This plate closes the back of a welding robot's base and carries its sockets, on a casting face about 270 mm wide and 135 mm high with a 234 × 100 mm opening; seen from inside, with the datum at the middle of the face's bottom edge, M5 threads lie at x = 0, ±63 and ±126 at heights 11 and 125, and at x = ±126 at height 68. Sockets with shells of 34, 28, 26 and 14 mm sit at (-6, 39), (44, 39), (-56, 41) and (-75, 91), each held by two M4 screws on a 45° diagonal, on circles of 50, 44, 42 and 30 mm, and a cable bracket takes two M5 screws at (-104, 42) and (-90, 42). A battery and board, together 143 × 32 mm, must pass in from outside at (33, 91) on a cover with eight M4 screws at ±26 and ±78 by ±22.5 mm from there; plugs are pulled by hand, the seal is IP54, and 4,000 are needed a year.

Everything here is a hole in a flat panel, so I cut it from sheet by laser. A change of socket then costs no tool. It is S235 steel, tumbled to take the sharp edges off and painted.

The thickness comes from the threads. Sixteen M4 screws hold the sockets and the battery cover, and nobody can reach nuts behind a closed panel. In 4 mm of steel an M4 thread has 5.7 pitches, enough for screws that are undone in service.

The outline is 268 × 128 mm with 6 mm corners, inside the casting's face. Socket holes are 0.5 mm larger than their shells. The battery window is 148 × 34 mm, which clears the pack and board by at least 2 mm at the ends and 1 mm above and below. The M5 screws pass through 5.5 mm holes.

CAD program (FreeCAD, mm):

```python
"""Connector plate."""

import math
import FreeCAD as App
import Part
from FreeCAD import Vector

CLEARANCE = {3: 3.4, 4: 4.5, 5: 5.5, 6: 6.6, 8: 9, 10: 11, 12: 13.5, 16: 18}


def polar(radius, angle, at=(0, 0)):
    return (at[0] + radius * math.cos(math.radians(angle)), at[1] + radius * math.sin(math.radians(angle)))


def ring(circle, count, start=0, at=(0, 0)):
    """Places evenly spaced on a circle of that diameter."""
    return [polar(circle / 2, start + k * 360 / count, at) for k in range(count)]


def grid(us, vs):
    return [(u, v) for u in us for v in vs]


BOX_TOP = 136
PANEL_THICKNESS = 4
PLATE_SCREWS = [*grid((-126, -63, 0, 63, 126), (11, BOX_TOP - 11)), *grid((-126, 126), (BOX_TOP / 2,))]
BASE_SOCKETS = {"power": (-6, 39), "encoder": (44, 39), "welding": (-56, 41), "gas": (-75, 91)}
HATCH_AT = (33, 91)
HATCH_SIZE = (148, 34)
HATCH_SCREWS = grid((-78, -26, 26, 78), (-22.5, 22.5))
HARNESS_CLIP_AT = (-158, -44, 42)
HARNESS_BRACKET_SCREWS = grid((-104, -90), HARNESS_CLIP_AT[2:])


def shifted(places, by):
    return [(u + by[0], v + by[1]) for u, v in places]


def oblong(u0, u1, v0, v1, r):
    """A rectangular face with rounded corners."""
    corners = [(u1 - r, v1 - r, 0), (u0 + r, v1 - r, 90), (u0 + r, v0 + r, 180), (u1 - r, v0 + r, 270)]
    bows = [[Vector(*polar(r, start + turn, (u, v)), 0) for turn in (0, 45, 90)] for u, v, start in corners]
    edges = []
    for bow, following in zip(bows, [*bows[1:], bows[0]]):
        edges += [Part.Arc(*bow).toShape(), Part.makeLine(bow[2], following[0])]
    return Part.Face(Part.Wire(edges))


def centred(wide, high, r):
    return oblong(-wide / 2, wide / 2, -high / 2, high / 2, r)


PANEL_OUTLINE = oblong(-134, 134, 4, BOX_TOP - 4, 6)


def flat_plate(face, thickness, *holes):
    """A sheet on z = 0; each of holes is (diameter, places)."""
    sheet = face.extrude(Vector(0, 0, thickness))
    return sheet.cut([Part.makeCylinder(d / 2, thickness, Vector(u, v, 0)) for d, places in holes for u, v in places])


SOCKET_D = {"power": 34, "encoder": 28, "welding": 26, "gas": 14}  # no plug fits another's socket
SOCKET_SCREWS = [place for name, at in BASE_SOCKETS.items() for place in ring(SOCKET_D[name] + 16, 2, 45, at)]
HATCH = centred(*HATCH_SIZE, 2)
PANEL_THREADS = [*SOCKET_SCREWS, *shifted(HATCH_SCREWS, HATCH_AT)]

part = flat_plate(PANEL_OUTLINE, PANEL_THICKNESS, (CLEARANCE[5], [*PLATE_SCREWS, *HARNESS_BRACKET_SCREWS]), (4, PANEL_THREADS),
                  *((SOCKET_D[name] + 0.5, [at]) for name, at in BASE_SOCKETS.items()))
part = part.cut(HATCH.translated(Vector(*HATCH_AT, 0)).extrude(Vector(0, 0, PANEL_THICKNESS)))

result = part
Part.show(result)
```
